- Supports the inner end of a sliding bumper rod in a patrol robot and holds the switch that senses it.
- Datum: the rod's axis, level, 39 mm above the tub's floor.
- Rod bush: acetal, 24.2 mm barrel 11 mm long, pressed into a 24 mm bore; its 32 mm flange lies on the side toward the bumper.
- Switch: inductive, for flush mounting, M12 x 1, parallel to the rod and 34 mm above it.
- At rest a 46 x 60 mm flag on the rod's tail is pulled against the face away from the bumper, with 33 N. The switch's tip must stay 1 mm short of that face.
- Floor: 4 mm sheet with two 6.6 mm holes, 14 mm either side of the rod, reached from below.
- Worst load: about 1.2 kN upward from the rod, when someone stands on the bumper.
- Inside the tub; some damp.
- Quantity: 400 a year.

Bush, switch and end stop all belong to one rod, so one upright plate locates them together. It is laser-cut from 12 mm aluminium 5052, 44 mm wide and 90 mm high. The thickness takes the whole 11 mm barrel of the bush and leaves 3 mm beside each M6 thread in the foot.

Those two threads are 14 mm deep. The 1.2 kN lift puts about 600 N on each screw. The bush's bore is reamed to 24 mm after cutting, because the press fit depends on it, and it keeps 10 mm of metal at either side.

The switch screws straight into an M12 x 1 thread, so its 1 mm gap is set by turning it and kept by a lock nut. Between the two holes 16 mm remains. The flat back face is the flag's stop. Flat to the top, it would leave the switch's tip sunk 1 mm in the plate. A flush switch may lie level with the metal round it, but not behind it: the aluminium can hold it on after the flag has left, and the bumper then doesn't stop the robot. So the top 31 mm of this face is milled back by 1 mm, level with the tip; the flag still rests on the face round the rod. The top corners have an 8 mm radius.

CAD program (OpenSCAD, mm):

```openscad
// Rod guide. About its rod, y up; it stands on the tub's floor. The switch is screwed into it, M12 x 1.

$fn = 96;
eps = 0.01;

TUB_T = 4;
TUB_FLOOR_Z = 120;
BAR_Z = 163;
BUSH = [24, 11];
GUIDE = [44, 90, 12];
GUIDE_SCREWS = [-14, 14];
GUIDE_R = 8;
SWITCH_D = 12;
SWITCH_UP = 34;
SWITCH_GAP = 1;
SWITCH_FACE = 31;  // the top of the back face, milled level with the switch's tip
THREAD_PITCH = 1;  // M6

GUIDE_FOOT = TUB_FLOOR_Z + TUB_T - BAR_Z;
GUIDE_TAPS = [6, 14];  // diameter, depth of thread

// A hole down from the origin.
module drill(d, depth) {
    translate([0, 0, -depth])
        cylinder(d = d, h = depth + eps);
}

// Blind tapped hole: the core hole runs three pitches past the thread.
module tap(d, depth) {
    drill(d, depth);
    drill(d - THREAD_PITCH, depth + 3 * THREAD_PITCH);
}

module flat() {
    difference() {
        hull() {
            translate([-GUIDE[0] / 2, GUIDE_FOOT])
                square([GUIDE[0], GUIDE[1] - GUIDE_R]);
            for (side = [-1, 1])
                translate([side * (GUIDE[0] / 2 - GUIDE_R), GUIDE_FOOT + GUIDE[1] - GUIDE_R])
                    circle(r = GUIDE_R);
        }
        circle(d = BUSH[0]);
        translate([0, SWITCH_UP])
            circle(d = SWITCH_D);
    }
}

module guide() {
    difference() {
        linear_extrude(GUIDE[2])
            flat();
        // the flag rests on the face below this step
        translate([-GUIDE[0], GUIDE_FOOT + GUIDE[1] - SWITCH_FACE, SWITCH_GAP - GUIDE[2]])
            cube([2 * GUIDE[0], GUIDE[1], GUIDE[2]]);
        for (x = GUIDE_SCREWS)
            translate([x, GUIDE_FOOT, GUIDE[2] / 2])
                rotate([90, 0, 0])
                    tap(GUIDE_TAPS[0], GUIDE_TAPS[1]);
    }
}

guide();
```
